This part closes the rear of a small pump motor and carries its rear bearing. Measure from the shell's rear end face, inward positive. The shell is 127 mm outside and 123 mm in the bore. A 32 mm ball bearing sits from 1.6 to 11.6 mm, with a spring washer behind it that needs a floor at 0 and pushes with 50 N. Winding ends begin at 14 mm. Four M4 bolts on a 113 mm circle, at 45° to the vertical, clamp the motor with about 1,250 N each, with a copper sealing washer of 8 mm diameter under each head against the resin, and an M4 earth screw enters from outside, 51 mm above the axis. Resin is later cast round the motor and must stay out. The front end needs a similar part with an outside pilot of 36 mm diameter, 3 mm high, and four M4 threads on a 54 mm circle; shared tooling is welcome. The motor is built 4,000 times a year.

The shield must centre a bearing in a shell and shut out resin. I die-cast it in A380 and machine only the fits. One die makes the castings for both ends, 8,000 a year, so this one also carries the front end's pilot and four bosses, which stay undrilled here.

The bearing seat is 32 mm in diameter and 12 mm deep, enough for the bearing and its 1.6 mm spring. The seat is blind, so no resin can enter at the shaft.

A spigot of 122.95 mm diameter and 5 mm length centres the shield in the 123 mm bore, and the film of play takes sealant. The rim is 5 mm thick. Bosses round the bolt holes lead the clamping force into it.

The plate between is 3.5 mm thick, with four drafted ribs from hub to spigot to keep the bearing square. The earth thread sits in its own boss, 9.5 mm deep and closed at the bottom.

CAD program (CadQuery, mm):

```python
"""Rear shield."""

import math
import cadquery as cq

M4 = 4
M4_CLEAR = 4.5
PILOT_D, PILOT_L, MOUNT_CIRCLE = 36, 3, 54
STOCK = 0.5  # on the machined faces of die castings
MOTOR_D = 127
SHELL_BORE = 123
SHIELD_T, SHIELD_RIM, SHIELD_SPIGOT, SHIELD_HUB_L, SEAT_FLOOR = 3.5, 5, 5, 17, 5
SPIGOT_PLAY = 0.05
TAP_DEPTH = 9.5
BOLT_CIRCLE = 113
BOLT_BOSS_L = 8
EARTH_R = 51
BEARING_D = 32


def circle_of(diameter, angles):
    return [(diameter / 2 * math.cos(math.radians(a)), diameter / 2 * math.sin(math.radians(a))) for a in angles]


BOLT_PLACES = circle_of(BOLT_CIRCLE, range(45, 360, 90))
MOUNT_PLACES = circle_of(MOUNT_CIRCLE, range(0, 360, 90))
EARTH_PLACE = (0, EARTH_R)


def turned(*corners):
    """A solid of revolution through corners (r, z) or (r, z, radius)."""
    points = [c[:2] for c in corners]
    profile = cq.Sketch().polygon([*points, points[0]])
    for r, z, radius in (c for c in corners if len(c) == 3):
        profile = profile.reset().vertices(cq.selectors.NearestToPointSelector((r, z, 0))).fillet(radius)
    return cq.Workplane("XZ").placeSketch(profile.reset()).revolve(360, (0, 0, 0), (0, 1, 0))


def ribs(r0, r1, count, z0, width0, z1, width1):
    """Drafted radial ribs from r0 to r1."""
    rib = (
        cq.Workplane("YZ", origin=(r0, 0, 0))
        .polyline([(-width0 / 2, z0), (width0 / 2, z0), (width1 / 2, z1), (-width1 / 2, z1)])
        .close()
        .extrude(r1 - r0)
    )
    return [rib.rotate((0, 0, 0), (0, 0, 1), 360 * k / count) for k in range(count)]


def shield_casting():
    """One die serves both ends of the motor; z points inward from the outer face"""
    rim, spigot, top = MOTOR_D / 2 + STOCK, SHELL_BORE / 2 + STOCK, SHIELD_RIM + SHIELD_SPIGOT
    seat, pilot, hub = BEARING_D / 2 - STOCK, PILOT_D / 2 + STOCK, BEARING_D / 2 + 3.5
    casting = turned((0, 0), (13.5, 0, 1), (14, -PILOT_L), (pilot - 0.1, -PILOT_L), (pilot + 0.1, -STOCK, 0.8), (rim - 0.1, -STOCK),
                     (rim + 0.15, SHIELD_RIM + STOCK), (spigot + 0.1, SHIELD_RIM + STOCK, 0.8), (spigot - 0.1, top), (spigot - 3, top),
                     (spigot - 3.5, SHIELD_T, 1), (hub + 0.6, SHIELD_T, 1), (hub, SHIELD_HUB_L), (seat + 0.25, SHIELD_HUB_L),
                     (seat - 0.35, SEAT_FLOOR + STOCK, 0.8), (12.5, SEAT_FLOOR + STOCK), (12, 3, 1), (0, 3))
    for rib in ribs(hub - 1, spigot - 2, 4, 2, 3.6, top - 1, 2.8):
        casting = casting.union(rib)
    boss = turned((0, 2), (4.6, 2), (4, 15, 1), (0, 15))
    for x, y in [*MOUNT_PLACES, EARTH_PLACE]:
        casting = casting.union(boss.translate((x, y, 0)))
    bolt_boss = turned((0, 2), (4.6, 2), (4.3, BOLT_BOSS_L), (0, BOLT_BOSS_L))  # they carry the bolts' pull into the rim
    for x, y in BOLT_PLACES:
        casting = casting.union(bolt_boss.translate((x, y, 0)))
    return casting


def shield_turned():
    spigot, pilot, top = (SHELL_BORE - SPIGOT_PLAY) / 2, (PILOT_D - SPIGOT_PLAY) / 2, SHIELD_RIM + SHIELD_SPIGOT
    envelope = turned((0, -PILOT_L), (pilot - 0.5, -PILOT_L), (pilot, 0.5 - PILOT_L), (pilot, 0), (MOTOR_D / 2, 0), (MOTOR_D / 2, SHIELD_RIM),
                      (spigot, SHIELD_RIM), (spigot, top - 0.5), (spigot - 1, top + 0.5), (spigot - 1, 20), (0, 20))
    seat = turned((0, SEAT_FLOOR), (BEARING_D / 2, SEAT_FLOOR), (BEARING_D / 2, SHIELD_HUB_L - 0.5),
                  (BEARING_D / 2 + 0.5, SHIELD_HUB_L), (0, SHIELD_HUB_L))
    bolt_holes = (
        cq.Workplane("XY", origin=(0, 0, -PILOT_L))
        .pushPoints(BOLT_PLACES)
        .circle(M4_CLEAR / 2)
        .extrude(PILOT_L + SHIELD_HUB_L)
    )
    return shield_casting().intersect(envelope).cut(seat).cut(bolt_holes)


earth_hole = cq.Workplane("XY").center(*EARTH_PLACE).circle(M4 / 2).extrude(TAP_DEPTH)

result = shield_turned().cut(earth_hole)
```
